This pulley sits on the small servo that rotates a welding torch. Measure from the motor's mounting face, outward. The shaft is 8 mm across and 25 mm long, with a 3 mm key. A mounting plate fills the first 4 mm, and a cover begins at 26 mm. The belt is HTD 5M, 9 mm wide, from 14 to 23 mm; its other pulley has 16 teeth, with a flange at the belt's outer edge. The torch axis must turn fast, so we step up by 1.5 here. Peak torque is 0.65 Nm, reversing, at up to 4,200 rpm. The pulley goes on at the bench, before the motor is fitted. The room is closed and dry. One per robot, 1,500 robots a year.

Stepping up by 1.5 to a 16-tooth pulley needs 24 teeth here, 37.1 mm over the tips. The belt force is only 0.65 / 0.019 = 34 N, and the motor must start and stop this mass quickly, so the material is aluminium 6061-T6, turned, with milled grooves.

The belt runs well out from the motor. The space behind it takes a 20 mm hub, 7 mm long, with an M3 set screw; on the bench this is easy to reach. The key carries the torque and the screw stops sliding.

A single 42 mm flange stands between hub and teeth, on the motor's side, since the other pulley guards the outer edge. The toothed face is 10.5 mm wide. At 19 mm in all, the pulley starts 1 mm off the plate and ends 2 mm from the cover.

The part in CadQuery (millimetres):

```python
"""J6 motor pulley. z = 0 is the hub's end, 5 mm out from the motor's mounting face; +z points outward."""

import math
import cadquery as cq

WRIST_LARGE = 24
BELT_PITCH = 5
PULLEY_WIDTH = 12
PULLEY_FLANGE = 1.5
KEY = 3
KEY_DEPTH = 1.4
EDGE = 0.3

teeth, bore, screw, hub_d, behind = WRIST_LARGE, 8, 3, 20, 7
GROOVE_R, GROOVE_DEPTH, GROOVE_MOUTH, TOOTH_R = 1.6, 2.2, 3.4, 0.5

pulley_d = round(teeth * BELT_PITCH / math.pi - 1.14, 1)
flange_d = round(pulley_d) + 5
pulley_length = behind + PULLEY_WIDTH


def pulley_outline(sketch):
    """Round-bottomed grooves with flared flanks and rounded tips, the first on +x."""
    # one half of the groove on +x: its bottom arc, flank and rounded tip
    bottom = pulley_d / 2 - GROOVE_DEPTH + GROOVE_R
    mouth = GROOVE_MOUTH / 2
    corner = math.sqrt((pulley_d / 2) ** 2 - mouth**2)
    reach = math.hypot(corner - bottom, mouth)
    angle = math.atan2(mouth, corner - bottom) + math.acos(GROOVE_R / reach)
    flank = angle - math.pi / 2
    tip = math.pi / 2 + math.pi / teeth
    leg = TOOTH_R * math.tan((tip - flank) / 2)

    root = (bottom + GROOVE_R * math.cos(angle), GROOVE_R * math.sin(angle))
    flank_end = (corner - leg * math.cos(flank), mouth - leg * math.sin(flank))
    tip_start = (corner + leg * math.cos(tip), mouth + leg * math.sin(tip))

    def place(point, k, side=1):
        x, y = point[0], side * point[1]
        a = 2 * math.pi * k / teeth
        return (x * math.cos(a) - y * math.sin(a), x * math.sin(a) + y * math.cos(a))

    sketch = sketch.moveTo(*place(tip_start, -1))
    for k in range(teeth):
        sketch = (
            sketch.lineTo(*place(tip_start, k, -1))
            .tangentArcPoint(place(flank_end, k, -1), relative=False)
            .lineTo(*place(root, k, -1))
            .tangentArcPoint(place(root, k), relative=False)
            .lineTo(*place(flank_end, k))
            .tangentArcPoint(place(tip_start, k), relative=False)
        )
    return sketch.close()


# turned blank, with a lead-in chamfer at each end
blank = (
    cq.Workplane("XZ")
    .polyline([
        (hub_d / 2 - EDGE, 0),
        (hub_d / 2, EDGE),
        (hub_d / 2, behind),
        (flange_d / 2, behind),
        (flange_d / 2, behind + PULLEY_FLANGE),
        (pulley_d / 2, behind + PULLEY_FLANGE),
        (pulley_d / 2, pulley_length - EDGE),
        (pulley_d / 2 - EDGE, pulley_length),
        (bore / 2 + EDGE, pulley_length),
        (bore / 2, pulley_length - EDGE),
        (bore / 2, EDGE),
        (bore / 2 + EDGE, 0),
    ])
    .close()
    .revolve(360, (0, 0, 0), (0, 1, 0))
)

toothed_width = PULLEY_WIDTH - PULLEY_FLANGE
toothed_plane = cq.Workplane("XY", origin=(0, 0, behind + PULLEY_FLANGE))
teeth_body = pulley_outline(toothed_plane).extrude(toothed_width)
gaps = (
    cq.Workplane("XY", origin=(0, 0, behind + PULLEY_FLANGE))
    .circle(pulley_d / 2 + 1)
    .extrude(toothed_width)
    .cut(teeth_body)
)

# through the hub, on its +X side
keyway_to = bore / 2 + KEY_DEPTH
keyway = cq.Workplane("XY").center(keyway_to / 2, 0).rect(keyway_to, KEY).extrude(pulley_length)

# set screw, from the hub's -X side into the bore
set_screw = (
    cq.Workplane("YZ", origin=(-hub_d / 2, 0, behind / 2))
    .circle(screw / 2)
    .extrude((hub_d - bore) / 2 + 0.5)
)

result = blank.cut(gaps).cut(keyway).cut(set_screw)
```
